Two detachable wings plug onto a drone's fuselage over a main tube and, 95 mm behind it, a rear joiner. Design the rear joiner. Distances are from the aircraft's centreline.

- In the fuselage it stays for good in a tube of 12.2 mm bore that reaches 109.8 to each side.
- Each wing brings a tube of the same bore, from 110 out to 533, which must slide on and off by hand.
- The main tube reaches 290 to each side.

In the worst hover case, a wing pushes up or down with 255 N at 117 from the centreline. In a 4 g pull-up this tube also takes about 6.8 N m of bending at the root. Outdoor use, with frequent assembly. 60 a year.

The bores settle the diameter: 12 mm leaves 0.1 all round, enough to slide and enough for adhesive in the middle. With a 1 mm wall the section modulus is 88 mm³. The 6.8 N m gives 77 MPa. The 255 N, acting 7 mm outside the fuselage tube, adds about 20. In 7075-T6 that leaves a wide margin, and a solid bar would only add weight.

I make it 420 mm long, so each wing has 100 mm of guidance. It ends 80 mm short of the main tube on each side. The person fitting a wing therefore finds the large tube first, and only then has to line up the small one.

It is cut from drawn tube, which is already straight and round. Chamfers of 0.5 mm at both ends lead it into the bores, and anodising protects it against wear and weather.

CAD program (build123d, mm):

```python
"""Rear joiner. z runs along the span from the tube's left end; the aircraft's centreline is at z = 210."""

from build123d import *

LEAD_IN = 0.5  # chamfer that leads the tube's ends into the bores
REAR_JOINER_TUBE = (12, 1)
REAR_JOINER_HALF = 210
size = REAR_JOINER_TUBE
length = 2 * REAR_JOINER_HALF
lead_in = LEAD_IN

d, wall = size
with BuildPart() as piece:
    with BuildSketch():
        Circle(d / 2)
        Circle(d / 2 - wall, mode=Mode.SUBTRACT)
    extrude(amount=length)
    if lead_in:
        chamfer(piece.edges().filter_by(GeomType.CIRCLE).group_by(SortBy.RADIUS)[-1], lead_in)

result = piece.part
```
